Service decks on a stacker crane have side frames between them and a railing on top, and this piece is the foot or head that their posts are welded to. All posts stand on a line 20 in from the deck's edge. Counting from the deck's middle along that line, the frame's 40 mm square tubes are at −470, −100 and 470, the railing's 30 mm ones at −470, 0 and 470. Below the deck sheet a solid bar has M10 threads at 160 and 420 to each side. A fitter may lean on the handrail, 1,070 up, with 500 N. One piece should serve all six places, turned half round on the left side. 360 a year.

A flat strip, 50 × 980 × 12, gives every post a foot to be welded to and lets the finished frame be screwed down. It is laser-cut from S355 with its holes, so nothing has to be marked out.

The outer edge is flush with the deck and with the 40 mm posts; inside, 10 mm remains for the weld. Four 12 mm holes take the M10 screws.

Leaning on the rail gives 500 × 1.07 = 535 N m. The strip tips over its outer edge, only 20 from the screws, so they must hold 27 kN. The strip is too limber to share that evenly: at an end post the nearest screw takes most of it, at worst all. An M10 of class 8.8 yields at 58 mm² × 640 MPa = 37 kN, so even one holds.

Four more 12 mm holes, at −470, −100, 0 and 470, vent the hollow posts while they are welded. On the left side, with the strip turned round, the hole for the −100 post lands at +100. That post gets no vent from the strip and breathes through the six M5 holes in its outer wall, which are there for the side panels. A fifth vent at +100 would serve it too, still with a single part.

The part in CadQuery (millimetres):

```python
"""Frame strip."""

import cadquery as cq


def both(*sizes):
    return [side * size for size in sizes for side in (1, -1)]


def grid(us, vs):
    return [(u, v) for u in us for v in vs]


CLEAR = {3: 3.2, 4: 4.5, 5: 6, 6: 7, 8: 10, 10: 12, 12: 14, 16: 18, 20: 22, 24: 27}
DECK_W = 1000
DECK_L = 980
POST_X = 480
POST_YS = (-470, -100, 470)
STRIP_W, STRIP_T, STRIP_SCREW_YS = 50, 12, both(160, 420)
RAILING_YS = (-470, 0, 470)

result = (
    cq.Workplane("XY")
    .center(DECK_W / 2 - STRIP_W / 2, 0)
    .rect(STRIP_W, DECK_L)
    .extrude(STRIP_T)
    .edges("|Z")
    .fillet(6)
    .faces(">Z")
    .workplane(origin=(0, 0, 0))
    .pushPoints(grid([POST_X], STRIP_SCREW_YS))
    .hole(CLEAR[10])
    .faces(">Z")
    .workplane(origin=(0, 0, 0))
    .pushPoints(grid([POST_X], sorted({*POST_YS, *RAILING_YS})))
    .hole(12)  # vents of the posts
)
```
